Turning this stem sets the outlet pressure of a bench air pump, which may never pass 5 bar even with its outlet blocked. It screws into a sleeve with an M6 × 0.75 thread, 10.5 mm deep from the sleeve's 9.5 mm wide top face, from which all depths are measured. Below, side vents begin at 10.3 mm, and a 4 mm ball on a 3.2 mm seat has its crown at 12.8 mm and lifts 1 mm. The relief spring, 3.2 mm outside and 18.6 mm long when free, stands on the ball from 13.2 mm depth; at 0.51 N/mm it must be pressed 6.9 mm for the highest setting, 4.4 bar. A second spring, 10.4 mm inside and 12.6 mm outside, rests on the sleeve 5 mm down and loads the thread against creep: 21 N at 7.5 mm length, slack at 15 mm, when the stem must still be held. Make 10,000 a year.

The highest setting must be a hard stop that no user can pass. A 9.5 mm collar under the knob lands on the sleeve when the relief spring is pressed by 6.9 mm: 0.51 × 6.9 = 3.5 N on the 8.0 mm² seat, or 4.4 bar. Each turn changes this by about 0.5 bar, so without the collar another 1.4 turns would pass 5 bar.

The stem is turned from free-cutting brass and nickel plated. A 3.4 mm bore, 8 mm deep, takes the relief spring with 0.1 mm of play a side and keeps this long, thin coil from buckling. A groove 1.5 mm wide under the collar lets the thread run out, so the collar sits flat. The bore ends where the groove begins, which leaves the 4.9 mm neck solid.

The stem's end stays 9.5 mm deep, above the vents and clear of the lifting ball. When the outer spring goes slack at ten turns, 2 mm of thread still holds. The collar is 2.5 mm high, which sets that spring to 7.5 mm, and it fits inside the coils.

The part in build123d (millimetres):

```python
"""Relief stem, screwed home. Heights run up along z; the sleeve's top face, from which the brief measures depths, is at z = 20."""

from build123d import *

M6_FINE = (6, 0.75, 5.3)
SLEEVE_TOP = 20
KNOB_Z = 22.5
KNOB_D = 17
KNOB_H = 6
STEM_THREAD = (10.5, 21)
SPIGOT_D = 9.5
RELIEF_BORE = 3.4
RELIEF_TOP = 18.5
RUN_OUT = (4.9, 1.5)
UP = (Align.CENTER, Align.CENTER, Align.MIN)
CUT = Mode.SUBTRACT


def turned(*points):
    """The solid that an outline of (radius, z) sweeps round z."""
    with BuildPart() as solid:
        with BuildSketch(Plane.XZ):
            Polygon(*points, align=None)
        revolve(axis=Axis.Z)
    return solid.part


KNOB = [(KNOB_D / 2 - 0.6, KNOB_Z), (KNOB_D / 2, KNOB_Z + 0.6), (KNOB_D / 2, KNOB_Z + KNOB_H - 0.6), (KNOB_D / 2 - 0.6, KNOB_Z + KNOB_H), (0, KNOB_Z + KNOB_H)]
THREAD_START = [(M6_FINE[0] / 2 - 0.5, STEM_THREAD[0]), (M6_FINE[0] / 2, STEM_THREAD[0] + 0.5)]
RELIEF_STEM = [*THREAD_START, (M6_FINE[0] / 2, SLEEVE_TOP), (SPIGOT_D / 2, SLEEVE_TOP), (SPIGOT_D / 2, KNOB_Z)]


def ring(bore, outside, high):
    return turned((bore / 2, 0), (outside / 2, 0), (outside / 2, high), (bore / 2, high))


with BuildPart() as stem:
    add(turned((0, STEM_THREAD[0]), *RELIEF_STEM, *KNOB))
    Cylinder(RELIEF_BORE / 2, RELIEF_TOP, align=UP, mode=CUT)
    with Locations((0, 0, SLEEVE_TOP - RUN_OUT[1])):
        add(ring(RUN_OUT[0], KNOB_D, RUN_OUT[1]), mode=CUT)

result = stem.part
```
